A removable incubator drum is bolted to the side wall of a gas-tight cabinet. This part forms the rim of the drum's mouth and presses a sponge seal against the wall. Datum: middle of the mouth; x is horizontal, y up.

- The mouth is 620 mm wide and 540 mm high inside. The drum's 1.2 mm sides and 1.9 mm floor and roof end at the back of this part and are welded to it gas-tight.
- The wall has 19 M5 studs: at y = 283 with x = 0, ±108 and ±216 mm; and at x = ±323 with y = 0, ±94, ±188 and ±282 mm. There are none along the bottom.
- Sleeves 8 mm across on the studs stop the part 4 mm from the wall; the sponge is 6 mm thick when free.
- A deck lies 300 mm below the datum, a cover 333 mm above.
- An earth lead needs a connection on the part.
- Pressure inside is at most 500 Pa.
- Production is 100 a year.

A seal wants one flat, unbroken face, so this is a single frame, laser-cut from 1.9 mm stainless 304 with no seam. It measures 672 x 592 mm outside and 620 x 540 mm inside.

The rim is 26 mm wide, which puts the studs in its middle. From each stud to the drum's sheet there are at least 11 mm, enough for a socket on an M5 nut. The holes are 6 mm, because 19 studs never all stand exactly in place. Below, the rim ends 4 mm above the deck.

The bottom run has no studs, yet it must squeeze the sponge as well. The drum's floor does that job: it is welded on edge-first along the whole run, and a sheet loaded in its own plane hardly bends.

Pressure matters little: 0.62 x 0.54 x 500 = 167 N, or 9 N a stud. A 5 mm hole at x = 323, y = -230 mm takes a pressed-in earth stud. The frame is passivated after welding.

The model, in build123d:

```python
"""Drum flange."""

from math import radians, sin, tan
from build123d import *

SHELL_T = 1.9
COVER_T = 1.52
LINER_T = 1.21
PLATE_T = 4.76
STUD_HOLE = 5
M5_CLEAR = 6
LEFT = -1008
BACK = 740
SKIRT = 25
HALF = 540
DEEP = 734
FLOOR = 60
KNEE = 360
TOP = 685
SLOPE = 45
FRAME_HALF = 571
BROW = (TOP - KNEE) / tan(radians(SLOPE))
SLANT_END = (TOP - KNEE) / sin(radians(SLOPE)) - 3
ROOF_FROM, ROOF_TO = BROW + 3, DEEP + SHELL_T
WINDOW_T = 9.5
SPONGE_GAP = 2.8
STRIP_STUD = 11
PANE_TOP = SPONGE_GAP + WINDOW_T
LONG_STRIP, SIDE_STRIP, SHORT_STRIP = (1066, 5, 250), (404, 3, 178), (294, 3, 119)  # length, holes, pitch
FACE_Y = 50
LOCK_FLOOR = 93
OUTER_X = -812
OUTER_Z = 225
INNER_Y = 234
INNER_Z = 253
GLASS = 330
GLASS_T = 15
GLASS_Z = 9
TAPE_T = 5
DOOR_SHEET = 2.28
DOOR_W = 368
DOOR_H = 380
DOOR_FACE = GLASS_Z + GLASS_T + TAPE_T + DOOR_SHEET
KNUCKLE_R = 5
LEAF_T = 3
HINGE_Y = 120
HINGE_HOLES = 28
PIVOT_X = 186
BOLT_AT = (74, 16)
TRAY_X = -745
TRAY_Z = 116
WHEEL_D = 16
WHEEL_W = 5
WHEEL_X = 108
WHEEL_PITCH = 156
WHEEL_HALF = 126
SHIM_T = 1
CASE_W = 776
CASE_D = 230
CASE_Z = 241
LINER_Z = 30
DRUM_X, DRUM_Y, DRUM_Z, DRUM_R, DRUM_H, DRUM_FLANGE = 880, 368, 90, 310, 540, 26
THROAT_Y = 479
THROAT_W = 398
RUBBER_GAP = 2.5
TRIM = (490, 4, 150)
DRUM_SPONGE, DRUM_GAP, SPACER_D = 6, 4, 8  # joint to the drum
CUP_H = 16
CUP_STUDS = [(0, -19), (0, 19)]
FAN_Y = 532
FAN_Z = 577
DUCT_D = 47
HOLDER_PLAY = 6
CARTRIDGE_L = 150
BRACKET_AT = (-239, -5)
CONSOLE_TOP, CONSOLE_KNEE, CONSOLE_Y = 690, 434.5, FACE_Y + PLATE_T
BOX_W = 226
TRUNK_Y = 695
MOUNT_H = 30
CUT, FLIP, HANDS = Mode.SUBTRACT, Rot(0, 180, 0), (1, -1)


def on(frame, points, height=0):
    return [frame * Pos(u, v, height) for u, v in points]


def grid(us, vs):
    return [(u, v) for u in us for v in vs]


def each(frames, places):
    return [frame * place for frame in frames for place in places]


def behind(places, t):
    """The same places on the other face of a sheet."""
    return [place * Pos(0, 0, -t) * FLIP for place in places]


HERE, FRONT = Location(), Rot(90, 0, 0)
SLANT, ROOF, DECK = Pos(0, 0, KNEE) * Rot(SLOPE, 0, 0), Pos(0, 0, TOP), Pos(0, 0, FLOOR)
LEFT_WALL, BACK_WALL, BACK_PANEL = Plane.YZ.offset(-HALF).location, Pos(0, DEEP) * FRONT, Pos(0, BACK) * FRONT
FACE = Pos(0, FACE_Y) * FRONT
PANEL = Pos(-794, CONSOLE_Y, CONSOLE_KNEE) * Rot(SLOPE, 0, 0) * Pos(0, 180)
SIDE_PANEL = Plane((LEFT, 500, 520), x_dir=(0, -1, 0), z_dir=(-1, 0, 0)).location
BOX, BOX_FACE = Pos(-797, 318, CONSOLE_TOP), FRONT * Pos(0, 84)
BOX_PANEL = BOX * BOX_FACE
REAR, DRUM = Pos(0, DEEP - CASE_D, CASE_Z), Pos(DRUM_X, DRUM_Y, DRUM_Z)
OUTER, INNER = DOORS = [FACE * Pos(OUTER_X, OUTER_Z), LEFT_WALL * Pos(INNER_Y, INNER_Z) * Rot(0, 0, 180)]
FAN = LEFT_WALL * Pos(FAN_Y, FAN_Z)
DUCT_BACK = FAN * Pos(0, 0, -DUCT_D)
CHEEK = Plane.YZ.offset(FRAME_HALF + SHELL_T).location * Pos(DRUM_Y, DRUM_Z + DRUM_H / 2)
TRIMS = on(Pos(HALF, THROAT_Y, 345) * Rot(0, -90, 0), grid([0], [s * (THROAT_W / 2 + 17) for s in HANDS]))
CARTRIDGE = FAN * Pos(-7.5, 0)
STUD_X = FRAME_HALF - STRIP_STUD
LONG_STRIPS = [FRONT * Pos(0, SKIRT + STRIP_STUD), SLANT * Pos(0, SLANT_END - STRIP_STUD) * Rot(0, 0, 180),
               ROOF * Pos(0, ROOF_FROM + STRIP_STUD), ROOF * Pos(0, ROOF_TO - STRIP_STUD) * Rot(0, 0, 180)]
SIDE_STRIPS = [f * Pos(s * STUD_X, v) * Rot(0, 0, s * 90) for f, v in ((SLANT, 228), (ROOF, (ROOF_FROM + ROOF_TO) / 2)) for s in HANDS]
SHORT_STRIPS = [FRONT * Pos(s * STUD_X, 201) * Rot(0, 0, s * 90) for s in HANDS]


def strip_holes(length, count, pitch):
    return GridLocations(pitch, 0, count, 1).local_locations


HINGES = [Pos(-DOOR_W / 2 - KNUCKLE_R, s * HINGE_Y, KNUCKLE_R) for s in HANDS]
LEAF_STUDS = on(HERE, grid([18], [-HINGE_HOLES, HINGE_HOLES]), -KNUCKLE_R)
KEEPER_STUDS = on(HERE, grid([PIVOT_X + 10], [-27, 27]))
PANE_CLIPS = [Rot(0, 0, a) * Pos(0, GLASS / 2 + 2, DOOR_FACE - DOOR_SHEET) * FLIP for a in (0, 180)]
CLIP_STUDS = on(HERE, grid([-25, 25], [10]))
DOOR_LOCK = LEFT_WALL * Pos(INNER_Y - BOLT_AT[0], INNER_Z + DOOR_H / 2 + 24)
WHEEL_RAILS = [Pos(TRAY_X + WHEEL_X, INNER_Y, LOCK_FLOOR) * Rot(0, 0, a) * Pos(0, WHEEL_HALF) for a in (0, 180)]
AXLES = on(FRONT, grid([-WHEEL_PITCH / 2, WHEEL_PITCH / 2], [TRAY_Z - LOCK_FLOOR - WHEEL_D / 2]))
FLANGE_STUDS = on(HERE, grid(range(-216, 217, 108), [283]) + grid([-323, 323], range(-282, 283, 94)))
CASE_STUDS = on(Pos(0, CASE_D) * FRONT, grid([-CASE_W / 2 - 15, CASE_W / 2 + 15], [50, 360]))
HOLDER_STUDS = on(HERE, grid([-60, 60], [-83, 83 + HOLDER_PLAY]))
DRUM_PLATES = [DRUM, DRUM * Pos(0, 0, DRUM_H + SHELL_T)]
DISPLAY_AT = Pos(52, 100)
BOX_DISPLAY_AT = Pos(-46, 17)
CONTROLLERS = behind([PANEL * DISPLAY_AT, BOX_PANEL * BOX_DISPLAY_AT], COVER_T)
PUMP, MANIFOLDS = DECK * Pos(-880, 510, MOUNT_H), {"Vacuum manifold": DECK * Pos(-690, 480) * Rot(0, 0, 180), "Gas manifold": DECK * Pos(-706, 590)}
REGULATOR, PRESSURE_SWITCH, SOUNDER, DIN_RAIL = on(BACK_PANEL, [(-920, 300), (-800, 300), (-920, 400), (-800, 570)])
CONDENSER, = behind([DUCT_BACK * Pos(-95, 0) * Rot(0, 0, 90)], SHELL_T)
OUTLET, BRACKET = LEFT_WALL * Pos(630, 175), CARTRIDGE * Pos(*BRACKET_AT) * Rot(0, 0, 90)
PUMP_FEET, RAIL_HOLES = grid([-62, 62], [-70, 70]), grid([-160, 160], [0])
EARS = {"Door lock": 46, "Outlet": 90, "Bracket": 90, "Vacuum manifold": 126, "Gas manifold": 158, "Regulator": 70, "Pressure switch": 80, "Sounder": 60,
        "Condenser": 120, "Controller": 92}
CABLE_CLIPS = on(DECK, grid([-745, 745], [TRUNK_Y + 25]))
EARTHS = {"Console": BACK_PANEL * Pos(-740, 420), "Deck": DECK * Pos(-850, 695), "Side cover": SIDE_PANEL * Pos(-28, -140, -COVER_T) * FLIP,
          "Box chassis": BOX * Pos(-50, 170, COVER_T), "Box hood": BOX * Pos(-BOX_W / 2, 200, 90) * Rot(0, 90, 0), "Right cover": BACK_PANEL * Pos(780, 150),
          "Drum flange": CHEEK * Pos(323, -230, DRUM_GAP + SHELL_T) * Rot(0, 0, -90), "Shell": BACK_WALL * Pos(-240, CASE_Z + 14),
          "Rear liner": REAR * Pos(-150, 200, LINER_Z - LINER_T) * FLIP, "Inlet": BACK_PANEL * Pos(-800, 465)}


def ears(name, place=HERE):
    return on(place, grid([-EARS[name] / 2, EARS[name] / 2], [0]))


STUDS = {
    "strip": (each(LONG_STRIPS, strip_holes(*LONG_STRIP)) + each(SIDE_STRIPS, strip_holes(*SIDE_STRIP))
              + each(SHORT_STRIPS, strip_holes(*SHORT_STRIP)), "Window frame-1", SHELL_T, PANE_TOP + COVER_T, 20, "Dome nut"),
    "outer keeper": (each([OUTER], KEEPER_STUDS), "Airlock face-1", PLATE_T, PLATE_T, 15, "Dome nut"),
    "inner keeper": (each([INNER], KEEPER_STUDS), "Shell-1", SHELL_T, PLATE_T, 12, "Dome nut"),
    "outer hinge": (each([OUTER], each(HINGES, LEAF_STUDS)), "Airlock face-1", PLATE_T, LEAF_T, 12, "Nut"),
    "inner hinge": (each([INNER], each(HINGES, LEAF_STUDS)), "Shell-1", SHELL_T, LEAF_T, 12, "Nut"),
    **{f"{name} clip": (each([door], each(PANE_CLIPS, CLIP_STUDS)), f"{name.title()} door-1", DOOR_SHEET, LINER_T, 12, "Nut") for name, door in zip(("outer", "inner"), DOORS)},
    **{f"axle {n}": (each([rail], AXLES), f"Wheel rail-{n}", SHELL_T, SHIM_T + WHEEL_W, 15, "Lock nut") for n, rail in enumerate(WHEEL_RAILS, 1)},
    "holder": (each([FAN], HOLDER_STUDS) + ears("Bracket", BRACKET), "Shell-1", SHELL_T, LINER_T, 12, "Nut"),
    "case": (each([REAR], CASE_STUDS), "Shell-1", SHELL_T, LINER_T, 12, "Nut"),
    "trim": (each(TRIMS, strip_holes(*TRIM)), "Shell-1", SHELL_T, LINER_T, 8, "Dome nut"),
    "cartridge stop": (on(CARTRIDGE, [(CARTRIDGE_L / 2 + STUD_HOLE / 2 + 1.4, 0)]), "Shell-1", SHELL_T, 0, 12, None),
    "wall unit": (ears("Door lock", DOOR_LOCK) + ears("Outlet", OUTLET), "Shell-1", SHELL_T, 2, 12, "Nut"),
    "condenser": (ears("Condenser", CONDENSER), "Duct-1", SHELL_T, 2, 12, "Nut"),
    "deck unit": ([seat for unit in MANIFOLDS.items() for seat in ears(*unit)] + CABLE_CLIPS, "Deck-1", SHELL_T, 2, 12, "Lock nut"),
    "pump": (on(PUMP, PUMP_FEET, -MOUNT_H), "Deck-1", SHELL_T, MOUNT_H + 2, 12, "Lock nut"),
    "Inlet earth": ([EARTHS["Inlet"]], "Console-1", COVER_T, 0.8, 12, "Lock nut"),
    "console unit": (ears("Regulator", REGULATOR) + ears("Pressure switch", PRESSURE_SWITCH) + ears("Sounder", SOUNDER)
                     + ears("Controller", CONTROLLERS[0]), "Console-1", COVER_T, 2, 12, "Nut"),
    "console rail": (on(DIN_RAIL, RAIL_HOLES), "Console-1", COVER_T, 1, 12, "Nut"),
    **{f"{sheet} earth": ([EARTHS[sheet]], f"{sheet}-1", t, 0.8, 12, "Lock nut") for t, sheets in (
        (COVER_T, ("Console", "Side cover", "Box chassis", "Box hood", "Right cover")), (SHELL_T, ("Deck", "Drum flange", "Shell")), (LINER_T, ("Rear liner",)))
       for sheet in sheets},
    "box unit": (ears("Controller", CONTROLLERS[1]), "Box chassis-1", COVER_T, 2, 12, "Nut"),
    "drum": (each([CHEEK], FLANGE_STUDS), "Right cheek-1", SHELL_T, DRUM_GAP + SHELL_T, 15, "Lock nut"),
    "lower cup": (on(DRUM_PLATES[0], CUP_STUDS), "Drum plate-1", SHELL_T, CUP_H, 25, "Lock nut"),
    "upper cup": (on(DRUM_PLATES[1], CUP_STUDS), "Drum roof-1", SHELL_T, CUP_H + RUBBER_GAP, 30, "Lock nut"),
}


def studs_in(sheet):
    return [seat for seats, host, *_ in STUDS.values() if host == f"{sheet}-1" for seat in seats]


def pierce(where, d, reach=7):
    with Locations(*where):
        Cylinder(d / 2, 2 * reach, mode=CUT)


def make_drum_gasket(t=DRUM_SPONGE, hole=SPACER_D + 0.5):
    """Soft sponge, squeezed by a third when the flange lands on its spacers."""
    with BuildPart() as gasket:
        with BuildSketch():
            RectangleRounded(2 * (DRUM_R + DRUM_FLANGE), DRUM_H + 2 * DRUM_FLANGE, 6)
            Rectangle(2 * DRUM_R, DRUM_H, mode=CUT)
        extrude(amount=t)
        pierce(FLANGE_STUDS, hole)
    return gasket.part


with BuildPart() as flange:
    add(make_drum_gasket(SHELL_T, M5_CLEAR))
    pierce(each([CHEEK.inverse()], studs_in("Drum flange")), STUD_HOLE)

result = flange.part
```
